Output flange of a joint motor, 1,500 a year. Heights count outward from the back of its bearing; the front face is at 5.7, in a 33.8 mm opening.

- Output bearing: 30 × 37 × 4, at 0 to 4, play 13 to 28 µm, up to 68 °C. Touch its front only inside 31.6 mm.
- Link: 14 mm spigot, 3 deep; six M2.5 on a 25 mm circle from 30 degrees; three 3 mm dowels, 2 deep, on a 26 mm circle from 60 degrees.
- Carrier: three M2.5 screws from behind, in line with the dowels, reaching 3.4. Its pillars stand against the back at 0, outside 20.2 mm.
- Planets: three 4 mm pins, 12 mm out from 0 degrees, reaching 3.4; 9.2 mm pinions turn behind 0.
- Shaft bearing: 13 mm outside, at -3.15 to 0.85, with 0.65 mm for a spring in front. Keep it in.

Loads at the face: 300 N sideways, 75 N inward. One pin may take 162 N. Grease must stay behind.

Everything on the output hangs on this piece, so both bearing seats are turned in one chucking, from 7075 for strong threads at low mass.

The output bearing's seat is 29.98 mm, for bonding. Aluminium grows about 0.015 mm more than the bearing by 68 °C. That already takes all the play of the tightest bearings, 13 µm, and leaves them 2 µm tight. This puts under 5 N on each ball, which is harmless, but a press fit would add to it. A 31.6 mm land touches only the inner ring. The 33 mm rim leaves 0.4 mm in the opening.

A 20 mm hub reaches back 3.5 mm round the shaft bearing. Three 9.6 mm scallops clear the pinions and leave 0.7 mm of wall. Two M1.6 threads in the hub's end take screws whose heads keep the bearing in.

The pin holes are reamed to 3.99 mm for a press fit. The link's threads end blind, and 1.2 mm of metal closes the centre. Threadlocker must seal the carrier's three through threads.

The model, in CadQuery:

```python
"""Output flange."""

import cadquery as cq

M1_6 = (1.6, 0.35)
M2_5 = (2.5, 0.45)
TAP_RUNOUT = 2  # pitches drilled beyond a blind thread
DRILL_POINT = 0.3  # height of a 118 degree point, in diameters
SEAT = 0.01  # interference of the planet pins, which retaining compound helps; play of the shaft bearing, which must slide
BOND = 0.02  # play of a seat that is only bonded
EDGE, LEAD_IN = 0.2, 0.3  # broken edges; chamfers that guide a part in
POST_H = 3.8
PLATE_T, BARREL_L, RING_T, FLANGE_PROUD = 3, 26.8, 2, 0.5
FLANGE_D, RECESS_D, RECESS_DEPTH = 33, 14, 3
OUTPUT_HOLES, OUTPUT_PCD, OUTPUT_ANGLE, OUTPUT_THREAD_L = 6, 25, 30, 3.6  # the moving link's face: six M2.5
CARRIER_PCD, PILLAR_ANGLE, DOWEL_D, DOWEL_DEPTH = 26, 60, 3, 2  # three plain holes, with the carrier's screws behind them
OUTPUT_BEARING = (30, 37, 4)  # 6706-2RS C3, bonded on the flange, whose growth takes 14 of its 13 to 28 um of play at 68 C
ROTOR_BEARING = (5, 13, 4)  # 695-2RS
INNER_LAND_D = 31.6
SEAL_CLEAR = 0.2
RING_PILOT = 0.8  # the output bearing stands this far into the front ring and centres it
WAVE_ROOM = 0.65  # the bearings' end play and width tolerance open it to the working height
MODULE = 0.4
SUN_Z = 20
WHEEL_Z = 40
PLANETS = 3
PLANET_R = MODULE * (SUN_Z + WHEEL_Z) / 2
PLANET_L = 8
PLANET_PLAY = 0.2
PIN_D, PIN_L = 4, 14
PIN_ROOM = 0.6  # under the pins' ends
THRUST_T = 0.2
HUB_D, HUB_H, PINION_ROOM_D = 20, 3.5, 9.6  # the flange's rear hub
KEEPERS = 2
KEEPER_R = 7.85
KEEPER_ANGLE = 30
KEEPER_THREAD_L = 3.6
KEEPER_CLEAR = 0.35  # the shaft lifts the bearing off them
CARRIER_T = 2
Z_BARREL = POST_H + PLATE_T
Z_RING = Z_BARREL + BARREL_L
Z_FACE = Z_RING + RING_T + FLANGE_PROUD
Z_FLANGE = Z_RING + RING_PILOT - OUTPUT_BEARING[2]  # back of the flange and of its bearing
Z_FRONT_BEARING = Z_FLANGE - HUB_H + KEEPER_CLEAR
Z_PLANET = Z_FLANGE - THRUST_T - PLANET_PLAY / 2 - PLANET_L
Z_CARRIER = Z_PLANET - PLANET_PLAY / 2 - THRUST_T - CARRIER_T
FLANGE_T, PIN_DEPTH = Z_FACE - Z_FLANGE, Z_CARRIER + PIN_L - Z_FLANGE
WAVE_SEAT = Z_FRONT_BEARING + ROTOR_BEARING[2] + WAVE_ROOM - Z_FLANGE


def half_section(*corners):
    """The half section of a round piece; a corner is (diameter, z) or (diameter, z, chamfer)."""
    points = []
    for i, (d, z, *size) in enumerate(corners):
        corner = cq.Vector(d / 2, z)
        if size:
            for near_d, near_z, *_ in (corners[i - 1], corners[(i + 1) % len(corners)]):
                side = cq.Vector(near_d / 2, near_z) - corner
                points.append(corner + side.normalized() * size[0])
        else:
            points.append(corner)
    return cq.Workplane("XZ").polyline([(p.x, p.y) for p in points]).close()


def blind_thread(thread, depth):
    """A tapped hole down from z = 0, with the drilled run-out and point under it."""
    d, pitch = thread
    core, drilled = d - pitch, depth + TAP_RUNOUT * pitch
    return half_section(
        (0, 0), (d, 0), (d, -depth), (core, -depth), (core, -drilled), (0, -drilled - DRILL_POINT * core)
    ).revolve().val()


seat_d, width = OUTPUT_BEARING[0] - BOND, OUTPUT_BEARING[2]
bore_d, floor = ROTOR_BEARING[1] + SEAT, FLANGE_T - RECESS_DEPTH
front = cq.Workplane("XY", origin=(0, 0, FLANGE_T))
back = cq.Workplane(cq.Plane(origin=(0, 0, 0), xDir=(1, 0, 0), normal=(0, 0, -1)))
output_thread = blind_thread(M2_5, OUTPUT_THREAD_L)
keeper_thread = blind_thread(M1_6, KEEPER_THREAD_L)

flange = half_section(
    (0, WAVE_SEAT), (bore_d, WAVE_SEAT), (bore_d, -HUB_H, EDGE), (HUB_D, -HUB_H, LEAD_IN), (HUB_D, 0), (seat_d, 0, LEAD_IN),
    (seat_d, width), (INNER_LAND_D, width), (INNER_LAND_D, width + SEAL_CLEAR), (FLANGE_D, width + SEAL_CLEAR),
    (FLANGE_D, FLANGE_T, LEAD_IN), (RECESS_D, FLANGE_T, EDGE / 2), (RECESS_D, floor), (0, floor),
).revolve()

flange = flange.cut(
    front.polarArray(OUTPUT_PCD / 2, OUTPUT_ANGLE, 360, OUTPUT_HOLES)
    .eachpoint(lambda loc: output_thread.moved(loc), True)
)
flange = (
    flange.copyWorkplane(front)
    .polarArray(OUTPUT_PCD / 2, OUTPUT_ANGLE, 360, OUTPUT_HOLES)
    .cskHole(M2_5[0], M2_5[0] + EDGE, 90, depth=1)
    .polarArray(CARRIER_PCD / 2, PILLAR_ANGLE, 360, PLANETS)
    .cskHole(DOWEL_D, DOWEL_D + EDGE, 90, depth=DOWEL_DEPTH)
    .polarArray(CARRIER_PCD / 2, PILLAR_ANGLE, 360, PLANETS)
    .hole(M2_5[0])
)

# room for the planet pinions
flange = (
    flange.copyWorkplane(cq.Workplane("XY"))
    .polarArray(PLANET_R, 0, 360, PLANETS)
    .circle(PINION_ROOM_D / 2)
    .cutBlind(-HUB_H)
)

# reamed for the planet pins
flange = (
    flange.copyWorkplane(back)
    .polarArray(PLANET_R, 0, 360, PLANETS)
    .cskHole(PIN_D - SEAT, PIN_D + 2 * EDGE, 90, depth=PIN_DEPTH + PIN_ROOM / 2)
    .polarArray(PLANET_R, 0, 360, PLANETS)
    .hole(PIN_D - EDGE, PIN_DEPTH + 2 * PIN_ROOM)
)

flange = flange.cut(
    back.workplane(offset=HUB_H)
    .polarArray(KEEPER_R, -KEEPER_ANGLE, 360, KEEPERS)
    .eachpoint(lambda loc: keeper_thread.moved(loc), True)
)

result = flange
```
